- Softens slow knocks of a pallet cart against low obstacles; two sit on each end.
- Bonds to a steel insert 112 × 18 × 6.35 with round ends, whose back lies flush with the cart's flat end face. The insert has M5 threads 96 apart, for screws from behind.
- Knock: 1,730 kg at 0.1 m/s is 8.7 J, shared by two.
- Must stand well clear of push buttons that reach 3 from the same face.
- From that face a switch key also reaches 47, midway between the two bumpers and 9 below their middle. Hard plastic corner blocks, outside the bumpers, reach 33 with their screws.
- The end face stops 16 below the bumper's middle.
- Cold store, down to -20 °C.
- 800 a year.

A block of rubber moulded straight onto the insert needs no glue joint and shows no screw heads. A small two-part mould is enough for this shape.

The block is 122 × 30 mm with round ends, so 5 to 6 mm of rubber surrounds the insert and its edge stays 1 mm inside the end face. It stands out 55 mm, with 48.65 mm of rubber in front of the steel. The front edges are rounded to R14. A knock therefore first meets a narrow crown, and the contact widens as the rubber gives way. The rounding also helps the block out of the mould.

The switch key sets how far the bumper stands out. At 25 mm, an obstacle that spans both bumpers would strike the key first, 22 mm ahead of the rubber, and the corner blocks would stand 8 mm ahead. The added length is all rubber, since a block behind the insert would lift it off the end face. At 55 mm the rubber stands 22 mm ahead of the corner blocks and can yield 8 mm before the key is struck. To stop its half of the knock in that distance, each bumper must push back with about 540 N on average. Whether that is enough is to be tested warm, when the rubber is softest. The same test must show whether so long a block bends aside when a low obstacle catches only its lower edge.

Pins in the mould pass through the insert's threads and hold it in place; they leave two holes, 4 mm across and 3 mm deep, in the rubber over the threads. How far the rubber yields at -20 °C is to be tested.

The model, in build123d:

```python
"""Bumper."""

from build123d import *

PLATE = 6.35
BUMPER_L = 122
BUMPER_H = 30
BUMPER_OUT = 55  # 8 ahead of the switch key
INSERT, INSERT_SCREW_X = (112, 18), (-48, 48)
UP = (Align.CENTER, Align.CENTER, Align.MIN)


def make_bumper_form():
    """The bumper's outside."""
    radius = BUMPER_H / 2
    with BuildPart() as form:
        with BuildSketch():
            SlotOverall(BUMPER_L, BUMPER_H)
        extrude(amount=BUMPER_OUT)
        fillet(form.edges().group_by(Axis.Z)[-1], radius - 1)
    return form.part


with BuildPart() as bumper:
    add(make_bumper_form())
    with BuildSketch():
        SlotOverall(*INSERT)
    extrude(amount=PLATE, mode=Mode.SUBTRACT)
    with Locations(*[(x, 0, PLATE) for x in INSERT_SCREW_X]):  # left by the mould's pins, which locate the insert
        Cylinder(2, 3, align=UP, mode=Mode.SUBTRACT)

result = bumper.part
```
